A fuse tube is closed at the top by a screwed cap, which is also the moving half of the upper contact and of the latch.

Heights are from the shoulder of the tube's ferrule:
- neck: M24 x 1.5, 14.3 mm high, with a 3 mm relief at its foot. The link's button, 19 mm across and 2 mm thick, lies on top and must be clamped hard, as 100 A passes through it;
- fixed contact: a socket with a 21 mm mouth, facing down with its rim at 27.5 mm when closed, pressed down with 71 N. A rivet head inside it hangs to 2.6 mm above the rim;
- the joint must hold at least 20 N sideways, even when greased, and let go below 85 N at a friction of 0.2;
- a lineman unscrews it by hand to change the link.

It is used in rain and salt air. Yearly need: 6,000.

The latch is all in the angle of the nose. A steep cone would lock and a flat top would slide off. I slope it 2 mm over 5 mm of radius, which is 22°. Under 71 N that holds 28 N without friction and about 46 N at a coefficient of 0.2, inside both limits.

The cone runs from 22 mm across down to a 12 mm flat. The socket's rim settles on it 1.8 mm below the flat, so the flat stays 0.8 mm clear of the rivet head.

Everything is round, so the cap is turned from free-cutting brass bar and silvered. It is 28 mm long, with a 31 mm skirt to grip. The thread cavity is 15 mm deep and ends in a relief 3 mm wide. With the button clamped, the skirt stops 1.3 mm short of the ferrule's shoulder, so the screwing force always goes into the button. Above the cavity 13 mm of solid metal carries current and heat.

The part in OpenSCAD (millimetres):

```openscad
// Cap. Z = 0 is the open end of the skirt, 1.3 mm above the ferrule's shoulder with the button clamped; the nose points up.

$fn = 96;

eps = 0.01;

EDGE = 1;
CAP_D = 31;
CAP_L = 28;
CAP_SKIRT = 16;
CAP_NOSE = 22;
CAP_FLAT = 12;
CAP_CONE = 2;  // the socket's rim rides on this 22 degree cone: it holds 46 N and lets go
CAP_THREAD = 24;
CAP_DEPTH = 15;
RELIEF_W = 3;
RELIEF_D = 24.5;

nose = CAP_NOSE / 2;
thread = CAP_THREAD / 2;
relief = RELIEF_D / 2;

module cap() {
    rotate_extrude()
        polygon([
            [thread, 0],
            [CAP_D / 2 - EDGE / 2, 0],
            [CAP_D / 2, EDGE / 2],
            [CAP_D / 2, CAP_SKIRT],
            [nose, CAP_SKIRT + CAP_D / 2 - nose],
            [nose, CAP_L - CAP_CONE],
            [CAP_FLAT / 2, CAP_L],
            [0, CAP_L],
            [0, CAP_DEPTH],
            [relief, CAP_DEPTH],
            [relief, CAP_DEPTH - RELIEF_W],
            [thread, CAP_DEPTH - RELIEF_W]
        ]);
}

cap();
```
